- Guides one 5 mm lead down the outside of a robot's upper-arm cover.
- Datum: on the cover's flat flank, at the seam between its front and back halves, level with the top of the lead's exit. x points away from the flank, y forward, z down. The flank is the inner one of the left arm, so these axes are left-handed.
- Flat area on the front half: y = 0 to 16, z = -8 to 54. Below that the cover slopes away.
- Exit notch in that half: y = 0 to 11, z = 0 to 36.
- The lead comes out of the notch, turns down, and must leave at z = 58 with its centre at x = 3, y = 7.
- Lead and cover move together; only shaking from drum strokes loads the duct.
- For service, the lead must come out toward the back with its plugs on.
- The front half of the cover must stay free of new screw holes.
- Ten a year.

A closed tube would trap the lead, since its plugs are larger than any neat bore. I make a hook instead: a tube of 11 mm outside and 7 mm inside, cut open toward the cover and toward the back. The gap at the back is 5 mm, as wide as the lead, so the lead lifts out sideways; only its own stiffness keeps it in.

It is printed in PA12. The walls are 2 mm, enough for a lead that does not move against them, and a ball closes the top end.

With no screws allowed, it is bonded. The foot is 14 mm wide across the top, above the exit, and goes down the front edge of the notch as a narrow strip. It ends at z = 54, where the flat area ends; the tube alone goes on to z = 58. The foot's face stands 0.05 mm off the cover for the glue.

The part in CadQuery (millimetres):

```python
"""Cable duct. Origin on the tube's axis at the top of its bore, at x = 3, y = 7, z = 2 from the brief's datum. All three axes are reversed here: x points to the cover, y to the back, z up.
It is bonded to the cover on its +x side, and is open to the back, so that the lead lifts out."""

import cadquery as cq

BOND = 0.05  # glue line
ARM_COVER_ROWS = [  # z from the axis of the shoulder joint above the cover, half outline
    (-171, [(14, -33), (21, -32.5), (27, -30.5), (31.5, -26), (32.5, 0)]), (-144, [(16, -46), (28, -42.5), (39, -32.5), (47, -16), (47, 0)]),
    (-82, [(19, -46), (29, -42.5), (39.5, -32.5), (47, -16), (47, 0)]), (-76, [(17, -42), (26, -38.5), (35.5, -29.5), (42, -15), (42, 0)])]
DUCT_X = -50
DUCT_Z = (-92, -148)
DUCT_D = 11
DUCT_GAP = 5
FAR = 300


def both(v):
    return (-v, v)


def block(xs, ys, zs):
    return (
        cq.Workplane("XY")
        .box(abs(xs[1] - xs[0]), abs(ys[1] - ys[0]), abs(zs[1] - zs[0]), centered=False)
        .translate((min(xs), min(ys), min(zs)))
    )


length, face = DUCT_Z[0] - DUCT_Z[1], -ARM_COVER_ROWS[1][1][-1][0] - DUCT_X - BOND

result = (
    cq.Workplane("XY")
    .sphere(DUCT_D / 2)
    .union(cq.Workplane("XY").circle(DUCT_D / 2).extrude(-length))
    .union(block((0, face), both(DUCT_D / 2 + 1.5), (DUCT_D / 2 + 1, 4 - length)))
    .cut(cq.Workplane("XY").circle((DUCT_D - 4) / 2).extrude(-length))
    .cut(block((0, FAR), both(DUCT_D / 2 - 2), (0, -length)))
    .cut(block((face - DUCT_GAP, FAR), (0, FAR), (0, -length)))
    .cut(block((face, FAR), both(FAR), both(FAR)))
)
```
